A delivery robot's cabinet needs a floor for its lower compartments, above the gears that drive the doors. The datum lies in the shelf's top surface, midway between the four uprights; x points to the doors, z up.

- Four uprights: inner faces at y = ±183, screws at x = ±150, z = -20.
- Front wall: plane x = -228, screws at y = ±150, z = -20. All these screws are M5, put in from outside.
- Divider track on top: M4 screws from above at (-170, ±12) and (140, ±12).
- Bolts with 10 mm heads pass down through the shelf at (-102, ±165) and (150, ±156).
- Gears lie between z = -19 and -11, around (242, ±148), over a plate at z = -20; their hubs reach up to z = -5. Fingers must not reach them from the doorway. At y = ±158 they mesh with toothed sectors, 41 mm in radius, that turn with the doors about (238, ±198).
- Doors need all room behind x = 260 and, behind x = 195, beyond y = ±160.
- Load 200 N; 300 a year.

The screws to the uprights and the front wall lie 20 mm below the surface, so I bend the shelf's edges down: 3 mm 5052-H32, laser cut and folded, with 30 mm flanges at the sides and front. Clinch nuts in the flanges and under the track let every screw go in from one side.

Treated as a plate spanning 366 mm between the side flanges, 200 N gives 200 × 366/8 = 9.2 N m, about 15 MPa, and a sag near 2 mm.

At the rear the shelf narrows to ±158 mm, clear of the doors, and runs on over the gears. Two guards fold down there, from y = 50 to 158 on each side, and end 3 mm above the plate, at z = -17. Their outer faces stand at x = 258.

Under 200 N the shelf sags about 1.7 mm at the guards' inner ends. With 1 mm below them they would land on the plate; 3 mm leave 1.3 mm. Over the gears' hubs the sag is about 0.7 mm, and there are 2 mm. Guards that stopped at y = ±152 would leave, with a door open, a gap of 9 mm between their outer ends and the sector's teeth, and let a small finger into the mesh, some 17 mm away. So they run out to the shelf's edge at y = ±158, with its corners there left square, which leaves less than 4 mm.

The guards alone do not keep fingers out. With a door open, the mesh can still be reached from above: it lies right under the shelf's side edge, and between the shelf and the sector, whose top is at z = -12, there are 9 mm. The doors leave the shelf no room to cover it. So the door's rib that lies on each sector, 24 mm in radius there, must be widened over the teeth to 38 mm, which leaves 2 mm to the shelf's edge and 1 mm to the gear.

Four 12 mm holes let the bolt heads through, so the cabinet can be bolted down with the shelf in place.

The part in build123d (millimetres):

```python
"""Lower shelf."""

from build123d import *

SIDES = (-1, 1)
FOUR = [(a, b) for a in SIDES for b in SIDES]
CLINCH = {4: 5.4, 5: 6.4}
SKIN = 3
CAB_W = 440
SIDE_IN = CAB_W / 2 - SKIN
PAN_FOOT = 238
PLATE_T = 4
FRONT_POST = (-102, 165)
REAR_POST = (150, 156)
POSTS = [(x, b * y) for x, y in (FRONT_POST, REAR_POST) for b in SIDES]
BLOCK_T = 14
FLOOR_Z = PAN_FOOT + SKIN
FLOOR_TOP = FLOOR_Z + PLATE_T
UPRIGHT = 20
UPRIGHT_X = 150
UPRIGHT_Y = SIDE_IN - BLOCK_T - UPRIGHT / 2
FRAME_Y = UPRIGHT_Y - UPRIGHT / 2
SHELF_T, SHELF_FLANGE, FLANGE_HOLE, SHELF_FRONT, SHELF_SIDE_END = 3, 30, 20, -228, 195
LOW_SHELF = 297
TONGUE_X = 252
TONGUE_Y = 158
GUARD_Y = (50, TONGUE_Y)
GUARD_GAP = 3  # over the drive plate; the loaded shelf sags 1.7 at the guards
BULKHEAD_SCREW_Y = 150
LINER_X = -15
TRACK_SCREWS = [(LINER_X + a * 155, b * 12) for a, b in FOUR]
DRIVE_LIFT = 29
DRIVE_T = 3
DRIVE_Z = FLOOR_TOP + DRIVE_LIFT
DRIVE_TOP = DRIVE_Z + DRIVE_T


def outline(*corners):
    """A polygon of (u, v) or (u, v, corner radius)."""
    with BuildSketch() as s:
        with BuildLine():
            Polyline(*[c[:2] for c in corners], close=True)
        make_face()
        for u, v, radius in (c for c in corners if len(c) == 3):
            fillet(s.vertices().sort_by_distance((u, v, 0))[0], radius)
    return s.sketch if s.sketch.face().normal_at().Z > 0 else Sketch([-s.sketch.face()])


def strip(thickness, radius, *points):
    """The section of a bent sheet whose middle runs through the points."""
    with BuildSketch() as s:
        with BuildLine():
            FilletPolyline(*points, radius=radius + thickness / 2)
        trace(line_width=thickness)
    return s.sketch


def circles(*groups):
    """Hole patterns, each (diameter, places)."""
    with BuildSketch() as s:
        for diameter, places in groups:
            with Locations(*places):
                Circle(diameter / 2)
    return s.sketch


def shelf(rear, guard, *holes):
    """A tray with its top at z = 0 and flanges bent down at the sides and the front; rear is the -y half of its outline behind the side flange.

    guard: the height at which two flanges end that keep fingers from the doors' gears."""
    t, bend = SHELF_T, 2 * SHELF_T
    x, y = SHELF_FRONT + bend, FRAME_Y - bend
    half = [(x, -y), (SHELF_SIDE_END, -y), *rear]
    with BuildPart() as p:
        extrude(outline(*half, *[(c[0], -c[1], *c[2:]) for c in reversed(half)]), amount=-t)
        for s in SIDES:
            extrude(Plane.YZ.offset(x + 4) * strip(t, t, (s * (y - 5), -t / 2), (s * (FRAME_Y - t / 2), -t / 2), (s * (FRAME_Y - t / 2), -SHELF_FLANGE)), amount=SHELF_SIDE_END - x - 4, dir=(1, 0, 0))
        extrude(Plane.XZ * strip(t, t, (x + 5, -t / 2), (SHELF_FRONT + t / 2, -t / 2), (SHELF_FRONT + t / 2, -SHELF_FLANGE)), amount=y - 4, both=True)
        for s in SIDES if guard else ():
            extrude(Plane.XZ.offset(s * sum(GUARD_Y) / 2) * strip(t, t, (TONGUE_X - 5, -t / 2), (TONGUE_X + 1.5 * t, -t / 2), (TONGUE_X + 1.5 * t, guard)), amount=(GUARD_Y[1] - GUARD_Y[0]) / 2, both=True)
        extrude(Plane.XZ * circles((CLINCH[5], [(s * UPRIGHT_X, -FLANGE_HOLE) for s in SIDES])), amount=FRAME_Y, both=True, mode=Mode.SUBTRACT)
        extrude(Plane.YZ * circles((CLINCH[5], [(s * BULKHEAD_SCREW_Y, -FLANGE_HOLE) for s in SIDES])), amount=SHELF_FRONT, mode=Mode.SUBTRACT)
        extrude(circles(*holes), amount=-t, mode=Mode.SUBTRACT)
    return p.part


TONGUE = [(SHELF_SIDE_END, -TONGUE_Y, 4), (TONGUE_X, -TONGUE_Y)]  # clear of the doors' sweep, and over their gears; square where the guards fold down

result = shelf(TONGUE, DRIVE_TOP + GUARD_GAP - LOW_SHELF, (CLINCH[4], TRACK_SCREWS), (12, POSTS))
```
